- Joins the pole and five legs of a rolling floor lamp, and sets their directions. 20,000 a year.
- Datum: the pole's axis and the plane of the legs' undersides, z = 0.
- Legs: 72 degrees apart, 18 mm wide and 38 high, flat below, with top corners of 8.5 mm radius. They are pushed in from outside until their ends stand 20 mm from the axis.
- Below z = 0 lies a steel disc, 86 x 5 mm, to which the legs are bolted from underneath.
- On the disc lies a steel washer, 25 mm across and 4 thick. The pole, a 32 x 1 mm tube, stands at z = 4 and is bolted down through washer and disc.
- The pole brings up to 19 N m of bending. It must stay upright without the hub carrying the bolt's clamping force.
- Dry rooms; in sight, and knocked by feet.

The pole needs two supports well apart. I hold it at z = 4 and at z = 74: 19 N m over 70 mm is about 270 N at each, light work for glass-filled nylon. One moulding in PA6-GF30 replaces a welded bracket at this volume.

A long socket needs draft, which would leave the pole loose at one end. So the socket narrows toward its mouth, and behind each leg a stave is drafted the other way and narrows toward the foot. Both ends fit the pole with 0.15 mm of radial play.

Each leg has an arched slot, open below, with 0.3 mm of play on each side at the top, a little more below, and a cheek on either side. A pad about 11 mm wide stops its end at 20 mm. The middle is open, 25.4 mm across, so that the washer passes the clamping force from steel to steel.

Outside is a bell with walls of about 3 mm, 99 mm across its foot. Its skirt drops 2 mm to hide the disc's upper edge.

The model, in FreeCAD:

```python
"""Hub."""

import FreeCAD as App
import Part
from FreeCAD import Vector
from math import radians, sin, tan

LEGS = 5
LEG_W = 18
LEG_H = 38
LEG_CROWN = 8.5
LEG_IN = 20
HUB_TOP, HUB_BLEND = 74, 10
HUB_WALL, HUB_FLOOR, HUB_PLAY = 2.4, 4, 0.3
HUB_BELL = [(49.5, -2), (48.5, 20), (30.5, 47), (29, 60), (18.5, HUB_TOP)]  # radius, height over the legs' underside
HUB_HOLLOW = [(46.5, -2), (45.5, 19), (27.6, 46), (26.1, 59), (20.6, 67)]
HUB_STAVE, POLE_PLAY = 20, 0.15  # the socket holds the pole at its mouth, and at its foot by five staves of so many degrees, drafted the other way
HUB_PAD = 12  # the legs' ends butt on these
DISC_D = 86
SEAT_D = 25  # a heavy washer in the hub's floor: the pole's bolt clamps steel on steel
POLE_D = 32

UP = Vector(0, 0, 1)


def blended(points, corners, radius):
    """The face within a closed outline, some of whose corners are blended."""
    edges, last = [], points[0]
    for i, point in enumerate(points[1:], 1):
        if point in corners:
            back = (points[i - 1] - point).normalize()
            ahead = (points[i + 1] - point).normalize()
            half = back.getAngle(ahead) / 2
            start = point + back * (radius / tan(half))
            middle = point + (back + ahead).normalize() * (radius / sin(half) - radius)
            end = point + ahead * (radius / tan(half))
            edges += [Part.LineSegment(last, start), Part.Arc(start, middle, end)]
            last = end
        else:
            edges.append(Part.LineSegment(last, point))
            last = point
    return Part.Face(Part.Wire([edge.toShape() for edge in edges]))


def bell(profile, radius):
    """A body of revolution whose corners are blended."""
    start = (0, profile[0][1])
    side = [Vector(r, 0, z) for r, z in [start, *profile, (0, profile[-1][1]), start]]
    return blended(side, side[2:-3], radius).revolve(Vector(0, 0, 0), UP, 360)


def drafted(length, width, depth, top):
    """A block that hangs from the centre of its top and narrows downwards."""
    x, y, inset = length / 2, width / 2, depth * lean
    block = Part.makeWedge(
        -x, 0, -y, -y + inset, -x + inset,
        x, depth, y, y - inset, x - inset,
    )
    return block.rotated(Vector(0, 0, 0), Vector(1, 0, 0), -90).translated(top)


def turned(tool, angle):
    """The tool, turned about the hub's axis."""
    return tool.rotated(Vector(0, 0, 0), UP, angle)


foot, slot, lean = HUB_BELL[0][1], LEG_W / 2 + HUB_PLAY, tan(radians(0.6))
bore, flare = POLE_D / 2 + POLE_PLAY, HUB_TOP * lean
leg_angles = [360 / LEGS * i for i in range(LEGS)]

cheeks = [  # two for each leg
    drafted(32, HUB_WALL + 1.5, HUB_TOP - foot, Vector(LEG_IN + 20, y, HUB_TOP))
    for y in (slot + 1.5, -slot - 1.5)
]

mouth = slot + (LEG_H - foot) * lean
arch = [
    Vector(LEG_IN - 6, y, z)
    for y, z in [
        (-mouth, foot),
        (mouth, foot),
        (slot, LEG_H + HUB_PLAY),
        (-slot, LEG_H + HUB_PLAY),
        (-mouth, foot),
    ]
]
leg_slot = blended(arch, arch[2:4], LEG_CROWN + HUB_PLAY).extrude(Vector(HUB_BELL[0][0], 0, 0))

# the cheeks are left standing in the hollow
hollow = bell(HUB_HOLLOW, HUB_BLEND - 2)
for angle in leg_angles:
    for cheek in cheeks:
        hollow = hollow.cut(turned(cheek, angle))

hub = bell(HUB_BELL, HUB_BLEND).cut(hollow)
for angle in leg_angles:
    hub = hub.cut(turned(leg_slot, angle))
hub = hub.cut(Part.makeCylinder(DISC_D / 2 + 2, -foot, Vector(0, 0, foot)))

socket = HUB_HOLLOW[-1][1] + 1
hub = hub.fuse(Part.makeCone(bore + HUB_WALL + flare / 2, bore + HUB_WALL + 1.5 * flare, socket))
pad = drafted(
    HUB_WALL + 1,
    HUB_PAD,
    socket - (LEG_H - LEG_CROWN),
    Vector(LEG_IN + (socket - LEG_H) * lean - (HUB_WALL + 1) / 2, 0, socket),
)
for angle in leg_angles:
    hub = hub.fuse(turned(pad, angle))
hub = hub.cut(Part.makeCone(bore + flare, bore, HUB_TOP))

# staves, each with a foot that the pole stands on
stave = Part.makeCylinder(bore + HUB_WALL, socket, Vector(0, 0, 0), UP, HUB_STAVE)
stave = stave.cut(Part.makeCylinder(SEAT_D / 2 + 0.2, HUB_TOP))
stave_bore = Part.makeCone(bore, bore + flare, HUB_TOP, Vector(0, 0, HUB_FLOOR), UP, HUB_STAVE)
for angle in leg_angles:
    hub = hub.fuse(turned(stave, angle - HUB_STAVE / 2))
    hub = hub.cut(turned(stave_bore, angle - HUB_STAVE / 2))

result = hub.removeSplitter()
Part.show(result)
```
